This part links a mop's hand lever to the block that folds the sponge. The datum is the block's seat, a cross slot 4.3 mm wide and about 25 mm long. The lever's two pivots lie on a parallel axis 320.7 mm above it. Each has a 4 mm neck that holds an eye 1.6 mm thick, with its inner face 17.2 mm from the centre plane. Round each pivot the lever has a pad that reaches out to 16.9 mm. Its front is round, with a 7 mm radius, but it runs straight out to the lever's back, where its corners lie 10.7 mm from the pivot. The part swings across these corners as the lever turns. On the way up, the part passes either side of a 28 mm socket through two guides 4.6 mm wide, centred 18 mm out. It pulls with up to 250 N and pushes the block back down. It works wet; 200,000 are needed a year.

A pull on both sides of the socket and a cross slot at the bottom suggest one U of wire. I use 4 mm cold-drawn 304 stainless steel, with legs 36 mm apart. Each leg carries 125 N, which is 10 N/mm² in the round wire and 21 N/mm² beside the hole at its end. The bottom of the U is worked harder: with the load spread evenly over 25 mm and no help from the legs, it bends at about 234 N/mm², against a yield of 450 or more.

The bends have an inside radius of 4 mm, one wire diameter, so the wire bends without cracking.

Each end is flattened to 1.6 x 7.8 mm and pierced 4.1 mm for the pivot's neck. The flat is 16 mm long and reaches 11.5 mm below the hole. The round wire comes in to 16 mm from the centre plane and would foul the lever's pad, so it has to start beyond the pad's back corners, 10.7 mm from the pivot. The flat clears them by 0.8 mm and can't be made much shorter.

The model, in FreeCAD:

```python
"""Pull rod."""

from math import cos, hypot, radians, sin

import FreeCAD as App
import Part
from FreeCAD import Vector

PIN_SNUG = 4.1
HINGE_Z = 43
SEAT_Y = 11
SEAT_Z = 11
PIVOT_Z, CRANK, CRANK_LEAN = 440.5, 66, 4  # the lean puts the rivets past dead centre
ROD_D, ROD_X, ROD_BEND, EYE_END, FLAT_L = 4, 18, 6, 4.5, 16
RIVET_Y, RIVET_Z = CRANK * sin(radians(CRANK_LEAN)), -CRANK * cos(radians(CRANK_LEAN))
ROD_RUN, ROD_RISE = SEAT_Y - RIVET_Y, PIVOT_Z + RIVET_Z - HINGE_Z - SEAT_Z
ROD_L = hypot(ROD_RUN, ROD_RISE)
FLAT_T, FLAT_W = 0.4 * ROD_D, 1.96 * ROD_D

round_end = ROD_L + EYE_END - FLAT_L - 1.2 * ROD_D
bend_mid = ROD_BEND * (1 - cos(radians(45)))
right_top = Vector(ROD_X, 0, round_end)
right_bend = Vector(ROD_X, 0, ROD_BEND)
right_foot = Vector(ROD_X - ROD_BEND, 0, 0)
left_foot = Vector(-ROD_X + ROD_BEND, 0, 0)
left_bend = Vector(-ROD_X, 0, ROD_BEND)
left_top = Vector(-ROD_X, 0, round_end)
path = Part.Wire(
    [
        Part.LineSegment(right_top, right_bend).toShape(),
        Part.Arc(right_bend, Vector(ROD_X - bend_mid, 0, bend_mid), right_foot).toShape(),
        Part.LineSegment(right_foot, left_foot).toShape(),
        Part.Arc(left_foot, Vector(-ROD_X + bend_mid, 0, bend_mid), left_bend).toShape(),
        Part.LineSegment(left_bend, left_top).toShape(),
    ]
)
profile = Part.Wire(Part.makeCircle(ROD_D / 2, right_top))
rod = path.makePipeShell([profile], True, False)
for x in (ROD_X, -ROD_X):
    flat_z = round_end + 1.2 * ROD_D
    round_wire = Part.Wire(Part.makeCircle(ROD_D / 2, Vector(x, 0, round_end)))
    flat_wire = Part.makePolygon(
        [
            Vector(x - FLAT_T / 2, -FLAT_W / 2, flat_z),
            Vector(x + FLAT_T / 2, -FLAT_W / 2, flat_z),
            Vector(x + FLAT_T / 2, FLAT_W / 2, flat_z),
            Vector(x - FLAT_T / 2, FLAT_W / 2, flat_z),
            Vector(x - FLAT_T / 2, -FLAT_W / 2, flat_z),
        ]
    )
    neck = Part.makeLoft([round_wire, flat_wire], True, False)
    flat = Part.makeBox(
        FLAT_T, FLAT_W, FLAT_L, Vector(x - FLAT_T / 2, -FLAT_W / 2, flat_z)
    )
    rod = rod.fuse(neck).fuse(flat)
pin_hole = Part.makeCylinder(
    PIN_SNUG / 2, 4 * ROD_X, Vector(-2 * ROD_X, 0, ROD_L), Vector(1, 0, 0)
)
rod = rod.cut(pin_hole)

result = rod
Part.show(result)
```
